- Closes one side of a radio's aluminium housing and screens it. Two per radio and two radios make four a satellite, eight a year.
- Datum: middle of the long edge that touches the satellite's wall; x along it, y away from it, in mm.
- Housing rim: 210 × 120, walls 5 thick.
- M2.5 threads at x = ±102.5 with y = 2.5, 31.25, 60, 88.75 and 117.5, and at x = ±34.2 with y = 2.5 and 117.5.
- Two mounting lugs of the housing rise past the rim on the wall edge at x = ±76. Each is 18 wide and 5 thick.
- Cable-tie bases, and on one lid a 30 g antenna, are glued to the outside.
- Air must be able to leave the housing.
- Load: 10 g on what is glued to it.

The rim is flat and the lugs already rise past it, so they can position the lid. That makes a plain sheet enough: 5052, 2 mm thick, cut by laser. A milled lip would only repeat what the lugs do.

Two notches, 18.8 mm wide and 5.4 mm deep, fit round the lugs with 0.4 mm to spare. As the wall is only 5 mm thick, each notch leaves a slit of 18.8 × 0.4 mm into the housing, a gap in the screen. Copper tape with conductive glue closes it: a piece 20 mm wide at each notch, with 5 mm on the lid and 5 mm up the lug. It goes on once the lid is screwed down, and is renewed whenever the lid has been off. Under it the lid's outer face is masked from the anodising and given a conductive chromate coat. The housing's designer is asked for the same on the lug's face beside the slit, from 2 to 7 mm above the rim. The outline otherwise matches the rim, with 1 mm corners.

The fourteen screw holes are 2.9 mm. Those along the edges sit 2.5 mm in, which leaves only 1.05 mm of metal outside them. A laser's heat could spoil such a narrow strip, so they are drilled in a jig after cutting. A 2 mm hole in the middle lets air out.

The glued antenna pulls with 0.03 × 98 = 3 N at most, which is little for a 2 mm sheet held all round. The lid is anodised black. All over, that would spoil the screen: the film insulates, so lid and rim would touch at best through the screws, up to 68 mm apart. So a border 5 mm wide round the inner face, as wide as the rim, is masked from the anodising and given a conductive chromate coat. The housing's designer is asked for the same on the rim, over its full 5 mm.

The part in build123d (millimetres):

```python
"""Radio lid. The notches locate it on the housing's lugs.

Anodised black, but bare and chromated on a border 5 wide round the inner face (z = 0),
and on the outer face where copper tape closes the slit at each notch.
"""

from build123d import *

LUG_R = 9
PLAY = 0.2
LID_T = 2
RADIO_L = 210
RADIO_DEEP = 120
RADIO_CORNER = 1
RADIO_LUGS = [(x, z) for x in (-76, 76) for z in (-43.5, 43.5)]
RADIO_WALL = 5
RADIO_SCREW_X, RADIO_SCREW_Y = (RADIO_L - RADIO_WALL) / 2, RADIO_DEEP - RADIO_WALL
RADIO_SCREWS = [(RADIO_SCREW_X * i / 3, (RADIO_WALL / 2 + RADIO_SCREW_Y * j / 4)) for i in (-3, -1, 1, 3) for j in range(5) if abs(i) == 3 or j in (0, 4)]
CLEAR = {2.5: 2.9, 3: 3.4, 4: 4.5, 5: 5.5, 6: 6.6}

with BuildPart() as lid:
    with BuildSketch():
        RectangleRounded(RADIO_L, RADIO_DEEP, RADIO_CORNER, align=(Align.CENTER, Align.MIN))
        with Locations(*[(x, 0) for x, z in RADIO_LUGS[::2]]):
            Rectangle(2 * (LUG_R + 2 * PLAY), 2 * (RADIO_WALL + 2 * PLAY), mode=Mode.SUBTRACT)
        with Locations(*RADIO_SCREWS):
            Circle(CLEAR[2.5] / 2, mode=Mode.SUBTRACT)
        with Locations((0, RADIO_DEEP / 2)):
            Circle(LID_T / 2, mode=Mode.SUBTRACT)  # vent
    extrude(amount=LID_T)

result = lid.part
```
